The body of a one-unit indoor rack power unit, 4,000 a year, carries all other parts: 6 kg hung from its ears, 156 N pull on the cord bushing, 100 N push on an outlet. From the underside's centre (x; y forward; z up; mm), room is 446×400×43, under a flat cover. Front (x,z): outlets 24×20 at (-41...204 by 35,27.5), 3 mm lamps below at z=12.1; display 25×19 at (-176,25), posts (-155,31),(-200,33), lamps (-197/-208,21); card bay 54×24 at (-100,23.5), 63×6 at z=17.1, M3 (-135/-65,25); rear: inlet 24.8×32.6 at (-79,21.3), bushing Ø19, flats 17, at (-105.5,26), DE-9 at (-194,16.5); sides: ears' M4 at y=142/167, z=11/33; floor (x,y): board posts (-201/-108/-15/78/171,-94),(-201/-77/47/171,42),(-96/94,-3),(-37.5/81.5/200.5,88.3/142.3), card-guide M3 (-139.6/-60.4,76/156), M4 earths (-150/-35,-135),(10,66),(110,-155), cable clips (30,-130),(190,-35).

One folded sheet can carry everything and be the earth path too, so the pan is DC01 steel, 1.21 mm thick, punched on a turret, folded and powder coated with its contact points masked. It measures 444 × 368 × 42.7 mm.

The walls turn inward in 14 mm flanges, which stiffen the rim and carry the cover. The side flanges are only 258 mm long. This leaves room for the brake's punch and keeps the space above the ears' nuts open. Beyond them the side walls rise to the cover.

The cover's 14 threads and the card's two are M3 collars drawn 1.1 mm out of the sheet, for 4.6 turns instead of 2.4. The cover's collars stand 8.2 mm from the edge, three thicknesses clear of the bend. The card guide's screws are countersunk from below, so the underside stays flat. The bushing's hole has two flats that stop the cord from turning it. Corner reliefs and a 0.3 mm gap between walls let all bends close at one radius.

The model, in CadQuery:

```python
"""Pan."""

import cadquery as cq

W, D = 444, 368
H = 43.9  # bare; with its powder coats and the brake's scatter it is 44.4 at most
T = 1.21  # 18 gauge sheet, bent at a radius of one thickness
KNEE = 2 * T  # outside radius of a bend
PAN_H = H - T
FLANGE, SIDE_FLANGE = 14, 258  # top flanges; the side ones leave room for the brake's punch
RELIEF, SLIT, CORNER_GAP = 0.8, 1.5, 0.3  # depth and width of a bend relief; gap between two walls
NOTCH = KNEE + RELIEF
SCREW_INSET = 8.2  # the collars stand three thicknesses from the bend
COVER_SCREWS = [(x, s * (D / 2 - SCREW_INSET)) for s in (-1, 1) for x in (-183, -62, 71, 183)]
COVER_SCREWS += [(s * (W / 2 - SCREW_INSET), y) for s in (-1, 1) for y in (-121, 0, 121)]
SINK = {3: (5.5, 3.7), 4: (7.5, 5.2)}  # countersunk head, and the hole under its countersink
COLLAR = 1.1  # height of a tapped M3 collar
EAR_SCREWS = [(back, z) for back in (17, 42) for z in (-11, 11)]
CLINCH_SHANK = (5.4, 0.9)
SERIAL = (-194, 16.5)
SERIAL_POSTS, POST_HOLE, SERIAL_CUT, SERIAL_R, SERIAL_SLANT = 25, 3.1, (20.5, 11.4), 2, 10  # DE-9
BUSH = (-105.5, 26)
BUSH_HOLE = 19
BUSH_FLATS = 17
INLET = (-79, PAN_H / 2)
INLET_CUT = (24.8, 32.6)
OUTLETS, OUTLET_PITCH, ROW_X, OUTLET_Z = 8, 35, 81.5, 27.5
OUTLET_XS = [ROW_X + OUTLET_PITCH * ((OUTLETS - 1) / 2 - k) for k in range(OUTLETS)]
OUTLET_CUT = (24, 20)
LAMP_HOLE = 3.8
LAMP_RISE = 2.5
DIGITS = (-176, 25)
DIGITS_CUT = (25.6, 19.6)
INPUT_LAMPS = [(-197, 21), (-208, 21)]
CARD_X, BAY_Z, BAY = -100, 23.5, (54, 24)  # narrower than the card's board
BAY_SLOT = (63, 6)  # passes the board only in line with its guides, and only with its ports up
PLATE, PLATE_Z, PLATE_SCREWS = (80, 25.5), 12.3, 70
PCB = 1.6
STANDOFF, STANDOFF_D = 8, 4.2
TRANSFER_AT = (-15, -20)
INPUT_XS = (-95, 95)
TRANSFER_HOLES = [(x, -74) for x in (-186, -93, 0, 93, 186)] + [(x, 62) for x in (-186, -62, 62, 186)] + [(x + 14, 17) for x in INPUT_XS]
RELAY_AT = (ROW_X, D / 2 - T - 0.5)
RELAY_HOLES = [(x, y) for x in (-119, 0, 119) for y in (-40, -94)]
DISPLAY_POSTS = [(-155, 31), (-200, 33)]
CARD = (62, 132)
CARD_POST = 4
CARD_Z = PLATE_Z + CARD_POST
CAGE_IN = CARD[0] + 0.8
CAGE_FOOT = 12
CAGE_Y = 121
FOOT_HOLES = [(s * (CAGE_IN / 2 + T + CAGE_FOOT - 5), y) for s in (-1, 1) for y in (-45, 35)]
EARTH_STUDS = [(-150, -135), (-35, -135), (10, 66), (110, -155)]
STUD_D = 4
CLIP_STUDS = [(30, -130), (190, -35)]
STANDOFFS = [(at[0] + x, at[1] + y) for at, holes in ((TRANSFER_AT, TRANSFER_HOLES), (RELAY_AT, RELAY_HOLES)) for x, y in holes]
CAGE_SCREWS = [(CARD_X + x, CAGE_Y + y) for x, y in FOOT_HOLES]
BAY_SCREWS = [(CARD_X + s * PLATE_SCREWS / 2, PLATE_Z + PLATE[1] / 2) for s in (-1, 1)]
BOARD_TOP = STANDOFF + PCB
CARD_MID = CARD_Z + PCB / 2
LAMP_Z = BOARD_TOP + LAMP_RISE


def tapped_collars(body, face, points, inward, d=3):
    """Threads in collars that are drawn from the far side of a sheet; inward is the sign of the way into the case."""
    depth = inward * (T + COLLAR)
    body = body.union(face.pushPoints(points).circle((d + T) / 2).extrude(depth))
    return body.cut(face.pushPoints(points).circle(d / 2).extrude(depth))


def d_shape(wide, high, r):
    """The outline of a D-sub shell, its long side up."""
    return cq.Sketch().trapezoid(wide, high, 90 - SERIAL_SLANT, angle=180).vertices().fillet(r).reset()


def bent_edge(length, reach):
    """A bend along x and the flange behind it; the outer faces lie on y = 0 and z = 0."""
    return (
        cq.Workplane("YZ")
        .moveTo(reach, 0)
        .lineTo(reach, T)
        .lineTo(KNEE, T)
        .tangentArcPoint((T, KNEE), relative=False)
        .lineTo(T, NOTCH)
        .lineTo(0, NOTCH)
        .lineTo(0, KNEE)
        .tangentArcPoint((KNEE, 0), relative=False)
        .close()
        .extrude(length / 2, both=True)
    )


def bush_outline(d, flats):
    return cq.Sketch().circle(d / 2).rect(flats, d, mode="i")


pan = cq.Workplane("XY").box(W - 2 * NOTCH, D - 2 * NOTCH, T, centered=(True, True, False))
for turn, across, span, wall, flange in ((0, D, W, W - 2 * (T + CORNER_GAP), W - 2 * NOTCH), (90, W, D, D, SIDE_FLANGE)):
    edge = (
        cq.Workplane("XY", origin=(0, T / 2, PAN_H / 2))
        .box(wall, T, PAN_H - 2 * NOTCH)
        .union(bent_edge(span - 2 * NOTCH, NOTCH))
        .union(bent_edge(flange, FLANGE).rotate((0, 0, 0), (0, 1, 0), 180).translate((0, 0, PAN_H)))
        .translate((0, -across / 2, 0))
    )
    for angle in (turn, turn + 180):
        pan = pan.union(edge.rotate((0, 0, 0), (0, 0, 1), angle))

top = cq.Workplane("XY", origin=(0, 0, PAN_H))
pan = pan.union(
    top.rarray(W - T, (D + SIDE_FLANGE) / 2 + SLIT - NOTCH, 2, 2)
    .rect(T, (D - SIDE_FLANGE) / 2 - SLIT - NOTCH)
    .extrude(-NOTCH)
)  # beside their flanges the side walls rise to the cover

# rear wall
rear = cq.Workplane("XZ", origin=(0, -D / 2, 0))
pan = pan.cut(rear.pushPoints([INLET]).rect(*INLET_CUT).extrude(-T))
pan = pan.cut(
    cq.Workplane("XZ", origin=(SERIAL[0], -D / 2, SERIAL[1]))
    .placeSketch(d_shape(*SERIAL_CUT, SERIAL_R))
    .extrude(-T)
)
pan = pan.cut(
    rear.pushPoints([(SERIAL[0] + s * SERIAL_POSTS / 2, SERIAL[1]) for s in (-1, 1)])
    .circle(POST_HOLE / 2)
    .extrude(-T)
)
pan = pan.cut(
    cq.Workplane("XZ", origin=(BUSH[0], -D / 2, BUSH[1]))
    .placeSketch(bush_outline(BUSH_HOLE, BUSH_FLATS))
    .extrude(-T)
)

# front wall
front = cq.Workplane("XZ", origin=(0, D / 2, 0))
pan = pan.cut(front.pushPoints([(x, OUTLET_Z) for x in OUTLET_XS]).rect(*OUTLET_CUT).extrude(T))
pan = pan.cut(front.pushPoints([(x, LAMP_Z) for x in OUTLET_XS] + INPUT_LAMPS).circle(LAMP_HOLE / 2).extrude(T))
pan = pan.cut(front.pushPoints([(CARD_X, BAY_Z)]).rect(*BAY).extrude(T))
pan = pan.cut(front.pushPoints([(CARD_X, CARD_MID)]).rect(*BAY_SLOT).extrude(T))
pan = pan.cut(front.pushPoints([DIGITS]).rect(*DIGITS_CUT).extrude(T))
pan = pan.cut(front.pushPoints(DISPLAY_POSTS).circle(STANDOFF_D / 2).extrude(T))

# floor
floor = cq.Workplane("XY")
pan = pan.cut(floor.pushPoints(STANDOFFS).circle(STANDOFF_D / 2).extrude(T))
pan = pan.cut(floor.pushPoints(EARTH_STUDS + CLIP_STUDS).circle(STUD_D / 2).extrude(T))
underside = cq.Workplane(cq.Plane(origin=(0, 0, 0), xDir=(1, 0, 0), normal=(0, 0, -1)))  # its y runs to the rear
pan = (
    pan.copyWorkplane(underside)
    .pushPoints([(x, -y) for x, y in CAGE_SCREWS])
    .cskHole(SINK[3][1], SINK[3][0], 90, depth=T)
)

pan = tapped_collars(pan, top, COVER_SCREWS, -1)
pan = tapped_collars(pan, front, BAY_SCREWS, 1)

# ear screws, through both side walls
pan = pan.cut(
    cq.Workplane("YZ")
    .pushPoints([(D / 2 - back, H / 2 + z) for back, z in EAR_SCREWS])
    .circle(CLINCH_SHANK[0] / 2)
    .extrude(W, both=True)
)

result = pan
```
